- Two of these in each robot arm hold a cable conduit clear of the floor of an open recess, at the slope at which it enters.
- Datum: the point midway between two M5 threads, 16 mm apart, in the aluminium floor.
- The clip's screw lies 53.6 mm ahead of the datum and 29.4 mm above the floor. The clip's seat there rises at 35°, away from the threads.
- Clip: 12 mm wide foot, M5 screw with a lock nut behind. The 31 mm conduit runs up the slope beside the screw.
- Load: 50 N from the moving conduit, in any direction.
- The recess is 84 mm deep, and nothing may stand out of it. Grinding dust settles in it.
- Yearly need: 800.

One strip with one bend gives both faces, so it is laser-cut from 3 mm DC01, folded by 35° and powder coated against rust. At 800 a year a stamping tool isn't worth its price.

The strip is 32 mm wide, which leaves sheet outside both foot holes. The foot is 24 mm long. Its 5.5 mm holes lie 15 mm behind the bend, where the screws can be reached from above. The leg runs 54 mm beyond the bend and has the clip's hole at 45 mm.

The weakest place is the line of the foot holes, where 21 mm of width is left. 50 N square to the seat makes about 3.0 N m there, and with a section modulus of 31.5 mm³ that is 95 MPa. DC01 yields at 140 MPa or more. The leg's end stands 35 mm above the floor, well inside the recess.

CAD program (FreeCAD, mm):

```python
"""Clip bracket. The origin lies on the foot's underside where the bend starts, 15 mm ahead of the datum between the threads; x points ahead and z up from the floor."""

import math
import FreeCAD as App
import Part
from FreeCAD import Vector


def polar(radius, angle, x=0, y=0):
    return x + radius * math.cos(math.radians(angle)), y + radius * math.sin(math.radians(angle))


CENTRE = ((0, 0),)
CLEARANCE = {3: 3.4, 4: 4.5, 5: 5.5, 6: 6.6, 8: 9, 10: 11, 12: 13.5, 16: 18}
SHEET = 3  # the strip's thickness
RAMP_ANGLE, RAMP_WIDTH, RAMP_FOOT, RAMP_LENGTH, RAMP_SCREW, RAMP_HOLES = 35, 32, 24, 54, 45, ((-15, -8), (-15, 8))  # the conduit clips' brackets
RAMP_CLIP = (
    App.Placement(Vector(0, 0, 2 * SHEET), App.Rotation(Vector(0, 1, 0), -RAMP_ANGLE))
    * App.Placement(Vector(RAMP_SCREW, 0, -SHEET), App.Rotation(Vector(0, 0, 1), -90))
)


def rods(plane, spots, d, start, end):
    """Cylinders square to a plane, between two heights."""
    return [
        Part.makeCylinder(d / 2, end - start, Vector(x, y, start)).transformed(plane.toMatrix())
        for x, y in spots
    ]


def bent_strip(thickness, angle, foot, length, width):
    """A flat foot, a bend of one thickness' radius and the leg beyond it. The foot ends at the origin, heading along x."""
    def on_bend(radius, turn):
        x, z = polar(radius, turn - 90, y=2 * thickness)
        return Vector(x, -width / 2, z)

    outer = [on_bend(2 * thickness, turn) for turn in (0, angle / 2, angle)]
    inner = [on_bend(thickness, turn) for turn in (0, angle / 2, angle)]
    x, z = polar(length, angle)
    way = Vector(x, 0, z)
    back = Vector(-foot, 0, 0)
    leg = Part.makePolygon([outer[2], outer[2] + way, inner[2] + way, inner[2]])
    flat = Part.makePolygon([inner[0], inner[0] + back, outer[0] + back, outer[0]])
    profile = Part.Wire(
        [Part.Arc(*outer).toShape()]
        + leg.Edges
        + [Part.Arc(inner[2], inner[1], inner[0]).toShape()]
        + flat.Edges
    )
    return Part.Face(profile).extrude(Vector(0, width, 0))


bracket = bent_strip(SHEET, RAMP_ANGLE, RAMP_FOOT, RAMP_LENGTH, RAMP_WIDTH)
holes = rods(App.Placement(), RAMP_HOLES, CLEARANCE[5], 0, SHEET)
holes += rods(RAMP_CLIP, CENTRE, CLEARANCE[5], -SHEET, 0)
for hole in holes:
    bracket = bracket.cut(hole)

result = bracket
Part.show(result)
```
